Each jaw of a 630 A fuse switch grips a 6 mm fuse blade between two copper leaves. Copper creeps when warm, so a separate spring must keep pressing the leaves together.

- Each blade face needs an estimated 230 N. The leaves give 90 N, the spring 140 N.
- The leaves are 3 mm thick, 30 mm long and 5 mm apart at rest. A blade spreads each by 0.5 mm.
- Midway along, each leaf has a through slot, 3.7 mm wide and 7.1 mm long, that rises 12° toward the cable stud.
- A cable lug's 8 mm palm must pass under the spring. It comes within 23.5 mm of the jaw's middle, with its top 1.9 mm above the slots' axis at that middle.
- Toward the fuse, stay within 15 mm of the jaw's middle.
- The spring is pushed on by hand from the stud's side.

We need 120,000 a year.

A hairpin of 3.5 mm spring steel wire, bent and then coated with zinc flake, presses both leaves at once and keeps its force where copper would creep. Electroplated zinc could charge such hard wire with hydrogen, and it might then crack under its lasting load.

Its knees sink 0.5 mm into the leaves' slots, which hold it in place and set its 12° tilt. The bow lies 25.8 mm from the knees. With 140 N on each knee, and a factor of 1.23 for the bend, the wire carries 1.23 × 140 × 25.8 / 4.21 ≈ 1,055 MPa. Wire of 3 mm would carry about 1,600 MPa, too near its strength. The bends have a 7 mm centre-line radius, twice the wire's thickness.

At the palm's end the wire's underside is 23.5 × tan 12° − 1.8 = 3.2 mm above the slots' axis at the jaw's middle, so the palm passes with 1.3 mm to spare.

The toes turn out by 30° to ride over the leaves as the spring is pushed on. The shape drawn is the seated one: both corners are bent further when free, so the knees already press on an empty jaw.

CAD program (FreeCAD, mm):

```python
"""Jaw spring, drawn without its tilt. The origin is the middle of the bow; the jaw's middle lies 25.8 mm along +Y, toward the fuse."""

import math
import FreeCAD as App
import Part
from FreeCAD import Vector

COPPER = 3
JAW_GAP = 5
WIRE, WIRE_R, BOW, TOE_IN, TOE_OUT, TOE, SINK = 3.5, 7, 4.5, 8, 30, 6, 0.5  # hairpin spring; its knees sink into slots in the leaves
KNEE_X = JAW_GAP / 2 + COPPER + WIRE / 2 - SINK
LEG = (BOW / 2 + WIRE_R * (2 * math.cos(math.radians(TOE_IN)) - 1) - KNEE_X) / math.sin(math.radians(TOE_IN))
HAIRPIN = [(BOW / 2, 90 + TOE_IN), (LEG, -TOE_IN - TOE_OUT), (TOE, 0)]


def polar(length, angle):
    return Vector(length * math.cos(math.radians(angle)), length * math.sin(math.radians(angle)), 0)


def bent(runs, radius):
    """The centre line of strip or wire that starts along X."""
    edges = []
    at, heading = Vector(0, 0, 0), 0
    for length, turn in runs:
        end = at + polar(length, heading)
        edges.append(Part.LineSegment(at, end).toShape())
        at = end
        if turn:
            side = 90 if turn > 0 else -90
            centre = at + polar(radius, heading + side)
            middle = centre - polar(radius, heading + turn / 2 + side)
            end = centre - polar(radius, heading + turn + side)
            edges.append(Part.Arc(at, middle, end).toShape())
            at = end
        heading += turn
    return Part.Wire(edges)


profile = Part.Wire([Part.makeCircle(WIRE / 2, Vector(0, 0, 0), Vector(1, 0, 0))])
half = bent(HAIRPIN, WIRE_R).makePipeShell([profile], True, False)
spring = half.fuse(half.mirror(Vector(0, 0, 0), Vector(1, 0, 0)))

result = spring
Part.show(result)
```
